A hand dispenser draws reagent through a ball valve at the bottom of its valve block. The inlet body closes that port, carries the valve's seat and takes the intake tube. Heights are from the port's mouth, positive into the block.

- Port: M12 x 1 to +12, then 11 mm bore to a flat PTFE step at +17 with a 5.3 mm hole, where the ball moves. A passage beside the hole cuts the step out to 4.5 mm from the axis.
- Seat: glass ring, 8.1 mm outside, 4 mm thick, 3 mm bore; its upper face lies on the step.
- Intake tube 8 x 6, pushed on by hand and held without a clamp.
- Removed for cleaning with a socket key: 10.2 mm hexagon, 6 mm deep, then an 8.6 mm bore.
- Room below the port: 6.5 mm radius.
- Reagents of pH 4 to 11, ethanol, steam at 121 °C.
- Quantity: 10,000 a year.

The joint at the step has to seal without a gasket, so the body is PTFE, turned from bar with a milled hexagon. It is 17 mm long above the port's mouth, and its end face and the seat meet the step together. The face is 10.6 mm across, so it seals outside the passage.

The seat presses into an 8 mm socket, 4 mm deep, with 0.1 mm of interference. A chamfer at the mouth starts it straight.

Below the hexagon is a 9 mm nipple, 6.2 mm thick with one barb of 6.6 mm. The barb stretches the tube's 6 mm bore by a tenth. A long ramp lets the tube slide on, and the short one behind the barb resists its return. The 3 mm way leaves 1.6 mm of wall in the nipple, and the whole nipple passes into the key's bore.

CAD program (CadQuery, mm):

```python
"""Inlet body."""

import cadquery as cq
import math

LEAD_IN = 0.3
PORT_D, PORT_PITCH, PORT_THREAD, PORT_H = 12, 1, 12, 17  # M12x1, the depth of the port's thread, and the height of its step
WAY_D = 3
SEAT_D = 8
SEAT_H = 4
NIPPLE_D, BARB_D, NIPPLE_H = 6.2, 6.6, 9  # takes tube 8 x 6
HEX_AF, HEX_H = 10, 6


def nipple_edge():
    """The inlet's nipple from its tip upward: a long ramp to the barb, and a short one behind it."""
    tip = -HEX_H - NIPPLE_H
    return [(NIPPLE_D / 2 - LEAD_IN, tip), (BARB_D / 2, tip + NIPPLE_H / 2), (NIPPLE_D / 2, tip + NIPPLE_H / 2 + 0.5), (NIPPLE_D / 2, -HEX_H)]


nose, edge = (PORT_D - PORT_PITCH) / 2 - 0.2, nipple_edge()
turned = (
    cq.Workplane("XZ")
    .polyline([(0, edge[0][1]), *edge, (NIPPLE_D / 2, 0), (PORT_D / 2, 0), (PORT_D / 2, PORT_THREAD - 1.5), (nose, PORT_THREAD - 0.8), (nose, PORT_H),
               (SEAT_D / 2 + LEAD_IN, PORT_H), (SEAT_D / 2, PORT_H - LEAD_IN), (SEAT_D / 2, PORT_H - SEAT_H), (0, PORT_H - SEAT_H)])
    .close()
    .revolve(360, (0, 0, 0), (0, 1, 0))
)
body = (
    cq.Workplane("XY")
    .polygon(6, HEX_AF / math.cos(math.pi / 6))
    .extrude(-HEX_H)
    .union(turned)
    .faces(">Z")
    .workplane(origin=(0, 0, PORT_H))
    .hole(WAY_D)
)

result = body
```
